A thin formed plastic tail panel has no fixings of its own and hangs behind a 2 mm metal bulkhead, from which screws of 3.9 mm must reach it without showing outside. The four fixing points lie 150 mm to either side of the centre, where the panel's inner face, an upright cylinder of 1,497 mm radius, is 69 mm behind the bulkhead and 5.7 degrees off square. Each point carries a share of the panel and its lamp, and now and then a push by hand; 400 a year.

What is needed is a distance piece that is glued at one end and screwed at the other. Sintered nylon suits it: no tool, a foot of any slope, and a material that tapping screws hold in.

The shank is 14 mm thick. Round the 3.1 mm pilot hole that leaves over 5 mm of nylon, so the screw doesn't split it. The hole is 14 mm deep; a 13 mm screw through the bulkhead uses 11.

At the panel the post spreads to a 34 mm foot, which gives the glue some 900 mm² and keeps a push from denting the thin sheet. The foot's face follows the panel's curve, so it runs from about 3 to 6.5 mm thick and the glue line stays even. The post is the same above and below its axis, so turned over it fits the other side, and one shape serves all four places.

The part in CadQuery (millimetres):

```python
"""Tail post, drawn for the right side. x runs from the robot's centre to its right, y forward from its middle axle, so the bulkhead's rear face lies at y = -358; z is up from the post's own axis."""

import cadquery as cq

TAIL_Y = -428
TAIL_BOW = 1500
WALL = 2.5
BOND = 0.1
TAIL_RISE = 9
SHEET_T = 2
BULKHEADS = {"rear": (-356, -1, 175, 85), "middle": (162, 1, 200, 180), "face": (348, -1, 185, 150)}  # web's back, way of the flanges, half width, screws
TAIL_POST_X = 150
PILOT = {3.9: 3.1, 4.8: 3.9}


def across(y):
    """Sketch in x and z; its normal points aft."""
    return cq.Workplane("XZ", origin=(TAIL_POST_X, y, 0))


def bow(y, radius, inset, z0, z1):
    """The upright cylinder that the tail at y is bowed to."""
    return cq.Workplane("XY", origin=(0, y + radius, z0)).circle(radius - inset).extrude(z1 - z0)


def make_tail_post():
    web = BULKHEADS["rear"][0] - SHEET_T
    return (
        across(web).circle(14 / 2).extrude(90)
        .union(across(TAIL_Y + 6).circle(34 / 2).extrude(20))
        .intersect(bow(TAIL_Y - TAIL_RISE, TAIL_BOW, WALL + BOND, -20, 20))
        .cut(across(web).circle(PILOT[3.9] / 2).extrude(14))
    )


result = make_tail_post()
```
